- The face a robot joint turns: it joins the gear's steel output ring to the user's moving link. 1,500 a year.
- Datum: the link's seat, z = 0, joint side positive.
- Link: 52 mm pilot, eight M3 screws at radius 21.5 from 22.5°. They pass on into the gear, 3 kN each.
- Gear ring: face at z = 5, 37 mm bore, M3 threads 5.5 deep at radius 21.5, eight from 0° and eight from 22.5°, 2 mm pin hole at 13°. An O-ring lies in its inner corner.
- The joint must stay together when the link is off.
- A fixed seal, 49 to 57 mm across, starts at z = 5.
- Rotor shaft: 16 mm nose from z = 4.5, up to 3,030 rpm; a 16 × 22 × 3 seal must close the gap round it.
- Cable tube: 13.4 mm outside, 10.8 bore, fixed here and square to the face.
- Torque: 66 N·m momentary.

Friction carries the torque: 8 × 3 kN × 21.5 mm × 0.14 = 72 N·m against 66. The link's screws therefore run straight through 3.4 mm holes into steel.

Eight more M3 screws hold the flange when the link is off. Their heads sink 3.2 mm, which leaves 1.8 mm of metal. At 3 kN a head presses with about 200 MPa. That is three quarters of 6061's yield, so the flange is 7075-T6, hard anodised with the fits masked.

Pilot, seal bore and tube seat are turned in one chucking.

- The pilot is 36.97 mm across and 1.8 mm high.
- The 22 mm seal bore opens inside the pilot, so the seal adds no length.
- The tube seat is 13.36 mm and 3 mm long, a press fit that ends on a step at z = 0.8.
- The 52 mm rim stops at z = 4.5, so it turns 0.5 mm clear of the fixed seal. Only the land inside 48.4 mm seats on the gear's face.

The model, in CadQuery:

```python
"""Output flange."""

import math
import cadquery as cq

BORE_D = 10.8
EDGE, LEAD_IN, BREAK = 0.3, 0.4, 0.15
PILOT_PLAY = 0.03
TUBE_PRESS = 0.04
CLEARANCE = {2: 2.4, 2.5: 2.9, 3: 3.4}
COUNTERBORE = {2: 4, 2.5: 5, 3: 6}
FLANGE_SCREWS = (21.5, 8, 0)
LINK_HOLES = (FLANGE_SCREWS[0], 8, 22.5)  # size 14 gear unit, 8 x M3 on 43, 72 N m: the moving link's screws pass the flange into the circular spline
FLANGE_DOWEL = (FLANGE_SCREWS[0], 1, 13)
DOWEL_D = 2
FLANGE_T = 5
SPLINE_PILOT = 37
TUBE_SEAL = (16, 22, 3)
FLANGE_D, FLANGE_PILOT_H, FLANGE_SINK, FLANGE_LAND_D, SEAL_AIR = 52, 1.8, 3.2, 48.4, 0.5
TUBE_D = 13.4
TUBE_Z = 0.8


def spots(*circles):
    """The centres of hole circles."""
    return [(radius * math.cos(a), radius * math.sin(a)) for radius, count, first in circles for a in (math.radians(first + 360 * k / count) for k in range(count))]


def chamfered(corners):
    """A closed half section of (diameter, z) or (diameter, z, chamfer), with its chamfers cut."""
    points = []
    for before, (d, z, *size), after in zip(corners[-1:] + corners, corners, corners[1:] + corners[:1]):
        for other in (before, after) if size else ():
            share = size[0] / math.hypot((other[0] - d) / 2, other[1] - z)
            points.append((d + (other[0] - d) * share, z + (other[1] - z) * share))
        if not size:
            points.append((d, z))
    return points


def half_section(corners):
    return cq.Workplane("XZ").polyline([(d / 2, z) for d, z in chamfered(corners)]).close()


def from_below(circle, diameter, depth):
    return cq.Workplane("XY").pushPoints(spots(circle)).circle(diameter / 2).extrude(depth)


FLANGE_TOP = FLANGE_T + FLANGE_PILOT_H
TUBE_SEAL_Z = FLANGE_TOP - TUBE_SEAL[2]
FLANGE = [(BORE_D, 0, LEAD_IN), (FLANGE_D, 0, LEAD_IN), (FLANGE_D, FLANGE_T - SEAL_AIR, BREAK), (FLANGE_LAND_D, FLANGE_T - SEAL_AIR), (FLANGE_LAND_D, FLANGE_T, BREAK),
          (SPLINE_PILOT - PILOT_PLAY, FLANGE_T), (SPLINE_PILOT - PILOT_PLAY, FLANGE_TOP, EDGE), (TUBE_SEAL[1], FLANGE_TOP, LEAD_IN), (TUBE_SEAL[1], TUBE_SEAL_Z),
          (TUBE_D - TUBE_PRESS, TUBE_SEAL_Z, BREAK), (TUBE_D - TUBE_PRESS, TUBE_Z), (BORE_D, TUBE_Z)]

flange = (
    half_section(FLANGE)
    .revolve(360, (0, 0, 0), (0, 1, 0))
    .cut(from_below(FLANGE_SCREWS, COUNTERBORE[3], FLANGE_SINK))
    .cut(from_below(FLANGE_SCREWS, CLEARANCE[3], FLANGE_TOP))
    .cut(from_below(LINK_HOLES, CLEARANCE[3], FLANGE_TOP))
    .cut(from_below(FLANGE_DOWEL, DOWEL_D, FLANGE_TOP))
)

result = flange
```
